A small hand cart for a musical instrument has two long side members, one beside each wheel. Design one. The datum is the axle's centre line; y runs to the rear.

- Axle: 16 mm bar, passing through crosswise at y 0.
- Cross plates, 160 mm long, join the two members: caster plate y -482 to -376, deck support y -54.5 to -29.5, tail plate y 9 to 83.
- Handle: 25 mm square tube, standing on top at y 29 and leaning back 26 degrees.
- Front post: its foot, 25 x 80 mm, lies on top, centred at y -356. It has two M6 threads 56 mm apart along y and must come off again.
- Room across the cart: 37 mm, from the plates' ends to the wheel bearing.
- Loads: 100 N fore and aft on the handle, 591 mm above the member; or 196 N down at the post.
- Indoor use. Two a year.

The handle sets the load: 100 N x 591 mm = 59 N m, which passes along the member over the axle.

I use 25 x 25 x 2 mm square tube in 304 stainless, 563 mm long. It matches the handle and the post foot in width and gives flat faces to weld the plates to. The 16.2 mm axle hole goes through the side walls at mid-height, where bending stress is lowest; about 53 MPa remains at the top and bottom there.

The post has to come off, so its two screws enter from below. Each has a 6.6 mm hole in the top wall and a 12 mm hole in the bottom wall. The 10 mm screw head passes the lower hole and seats inside on the top wall, which leaves the top clear for the foot.

The tube is sawn to length and drilled in a jig, so that both members' axle holes line up.

The part in CadQuery (millimetres):

```python
"""Rail."""

import cadquery as cq

SIDES = (-1, 1)
CLEAR = {3: 3.4, 4: 4.5, 6: 6.6, 8: 9, 10: 11, 12: 13}  # clearance holes by thread
TUBE, TUBE_R = 25, 3
TUBE_WALL = 2
RAIL_FRONT = -480
RAIL_REAR = 83
KEY_HOLE = 12  # lets a foot screw's head into the rail
AXLE_HOLE = 16.2
POST_Y = -356
FOOT_PITCH = 56


def rounded_bar(width, radius):
    return (
        cq.Workplane("XZ", origin=(0, RAIL_REAR, 0))
        .rect(width, width)
        .extrude(RAIL_REAR - RAIL_FRONT)
        .edges("|Y")
        .fillet(radius)
    )


def circles(places, d, plane="XY"):
    return cq.Workplane(plane).pushPoints(places).circle(d / 2)


foot_screws = [(0, POST_Y + s * FOOT_PITCH / 2) for s in SIDES]

rail = (
    rounded_bar(TUBE, TUBE_R)
    .cut(rounded_bar(TUBE - 2 * TUBE_WALL, TUBE_R - TUBE_WALL))
    .cut(circles([(0, 0)], AXLE_HOLE, "YZ").extrude(TUBE, both=True))
    .cut(circles(foot_screws, CLEAR[6]).extrude(TUBE))
    .cut(circles(foot_screws, KEY_HOLE).extrude(-TUBE))
)

result = rail
```
